We need 3,000 wheels a year for the third of four reduction stages in a sealed servo. The wheel passes its torque to a pinion on the same axis, and the pair turns as one at 70 rpm in grease. Heights are in mm from the free gear that runs just below.

- Mating pinion: 11 teeth, module 0.8, shift +0.45, 20 degrees, axis 24 away, toothed from -0.5 to 5.5.
- Stage ratio: 49:11.
- Own pinion: its lower end has 12 stub teeth of module 1, shift +0.5, 13.64 across, from 0 to 5, with a 0.3 chamfer at the end; full teeth of 14.9 begin above.
- Output gear: turns over the wheel from 5.5 up.
- Output shaft: 13 thick, axis 27 away.
- Torque: 11 N m at stall, reversing.

The pinion already ends in teeth, so the bore uses them: it is broached to the same tooth form and needs no key. Its groove bottoms are at 13.6 mm, 0.04 mm tight on the stub tips, which centres the wheel and holds it. The flanks have 0.04 mm of room and take the torque. The chamfer on the pinion's end starts the press fit; those at the bore's mouths reach only 12 mm and just break the edges of its teeth.

Outside are 49 teeth of module 0.8 with a shift of -0.45, 40.1 mm over the tips. That leaves just under 0.5 mm to the output shaft.

A 5 mm width uses the whole stub and keeps 0.5 mm below the output gear. At stall the teeth see 11 / 0.0196 = 561 N, or 140 N/mm² over face and module before a form factor. I choose 16MnCr5, turned, broached, hobbed, case-hardened and ground.

CAD program (build123d, mm):

```python
"""Third wheel."""

import math
from collections import namedtuple
from build123d import *

LEAD_IN = 0.3  # chamfer of bores and shaft ends
SPLINE_PRESS = 0.04
Teeth = namedtuple("Teeth", "module count shift")
PRESSURE_ANGLE = 20
TOPPING = 0.03  # modules off the tips of the smallest pinions, which would be too pointed
THINNING = 0.03  # off each gear's teeth, for quench and centres; with the journals' play the output has 0.4 degrees of backlash


def stage(module, pinion, wheel, shift):
    return Teeth(module, pinion, shift), Teeth(module, wheel, -shift), module * (pinion + wheel) / 2


SECOND_PINION, THIRD_WHEEL, _ = stage(0.8, 11, 49, 0.45)  # on axes 24 apart
THIRD_PINION, OUTPUT_WHEEL, OUTPUT_CENTRES = stage(1, 12, 42, 0.5)
Cluster = namedtuple("Cluster", "pinion wheel length wheel_width stub_d pilot_d press")
THIRD = Cluster(THIRD_PINION, THIRD_WHEEL, 15.5, 5, 13.6, 11.4, SPLINE_PRESS)
FLANK_PLAY = 0.04  # of a stub tooth in its groove; it is tight at its tip


def section(points):
    """Half of a round piece's section, from (radius, z) points."""
    with BuildSketch(Plane.XZ) as sketch:
        with BuildLine():
            Polyline(*points, close=True)
        make_face()
    return sketch.sketch


def bore(d, mouth, floor, lead=LEAD_IN, point_d=0):
    """A hole from its chamfered mouth to its floor, which is flat or ends in the point of a drill of point_d."""
    way = math.copysign(1, floor - mouth)
    tip = [(point_d / 2, floor), (0, floor + way * point_d / 2 / math.tan(math.radians(59)))] if point_d else [(0, floor)]
    tip = [p for p in tip if p != (d / 2, floor)]
    with BuildPart() as hole:
        revolve(section([(0, mouth), (d / 2 + lead, mouth), *([(d / 2, mouth + way * lead)] if lead else []), (d / 2, floor), *tip]), Axis.Z)
    return hole.part


def tip_d(teeth):
    return teeth.module * (teeth.count + 2 * (1 + teeth.shift - TOPPING * (teeth.count <= 12)))


def polar(radius, angle):
    return radius * math.cos(angle), radius * math.sin(angle)


def involute(teeth, low, high, thinner):
    """(radius, angle from the tooth's middle) along one flank."""
    alpha, pitch_r = math.radians(PRESSURE_ANGLE), teeth.module * teeth.count / 2
    half = (teeth.module * (math.pi / 2 + 2 * teeth.shift * math.tan(alpha)) - thinner) / (2 * pitch_r) + math.tan(alpha) - alpha
    radii = [low + (high - low) * (k / 4) ** 1.5 for k in range(5)]
    angles = [math.acos(min(1, pitch_r * math.cos(alpha) / r)) for r in radii]
    return [(r, half - math.tan(a) + a) for r, a in zip(radii, angles)]


def root_fillet(teeth):
    """(radius, angle from the tooth's middle) along the curve that the hob's rounded tip leaves."""
    m, alpha, pitch_r = teeth.module, math.radians(PRESSURE_ANGLE), teeth.module * teeth.count / 2
    tip_r = 0.38 * m
    across = m * math.pi / 4 + THINNING / 2 - (1.25 * m - tip_r) * math.tan(alpha) - tip_r / math.cos(alpha)
    points = []
    for normal in (f * (math.pi / 2 - alpha) for f in (0, 0.65, 1)):
        u, v = across + tip_r * math.sin(normal), m * (teeth.shift - 1.25) + tip_r * (1 - math.cos(normal))
        x = -v * math.tan(normal)
        points.append((math.hypot(x, pitch_r + v), math.pi / teeth.count - math.atan2(x, pitch_r + v) + (x - u) / pitch_r))
    return points


def toothed(count, curves):
    """An outline of teeth, the first on +X; curves: one flank from root to tip, as arcs through three points each."""
    (root_r, root), (top_r, top), pitch = curves[0][0], curves[-1][-1], 2 * math.pi / count
    edges = []
    for middle in (k * pitch for k in range(count)):
        edges += [Edge.make_three_point_arc(*(polar(r, middle + side * a) for r, a in curve)) for curve in curves for side in (-1, 1)]
        edges.append(Edge.make_three_point_arc(*(polar(top_r, middle + a) for a in (-top, 0, top))))
        edges.append(Edge.make_three_point_arc(*(polar(root_r, middle + a) for a in (root, pitch / 2, pitch - root))))
    face = Face(Wire(edges))
    return face if face.normal_at().Z > 0 else -face


def gear_outline(teeth, beyond=0.05):
    """beyond: modules by which the teeth stand past the blank, whose outside then gives the tips."""
    root = root_fillet(teeth)
    flank = involute(teeth, root[-1][0], tip_d(teeth) / 2 + beyond * teeth.module, THINNING)
    flank[0] = root[-1]
    return toothed(teeth.count, [root, flank[::2]] if teeth.count > 25 else [root, flank[:3], flank[2:]])


def spline_hole(teeth, pilot_d, major_d, play=FLANK_PLAY):
    return toothed(teeth.count, [involute(teeth, pilot_d / 2, major_d / 2, THINNING - play)[::2]])


def splined_wheel(teeth, width, spline, pilot_d, stub_d):
    with BuildPart() as wheel:
        extrude(gear_outline(teeth, beyond=0), width)
        extrude(spline_hole(spline, pilot_d, stub_d), width, mode=Mode.SUBTRACT)
        add([bore(pilot_d - 0.02, mouth, floor) for mouth, floor in ((0, 1), (width, width - 1))], mode=Mode.SUBTRACT)  # chamfers on the crests of the bore's teeth
    return wheel.part


cluster = THIRD

result = splined_wheel(cluster.wheel, cluster.wheel_width, cluster.pinion, cluster.pilot_d, cluster.stub_d)
```
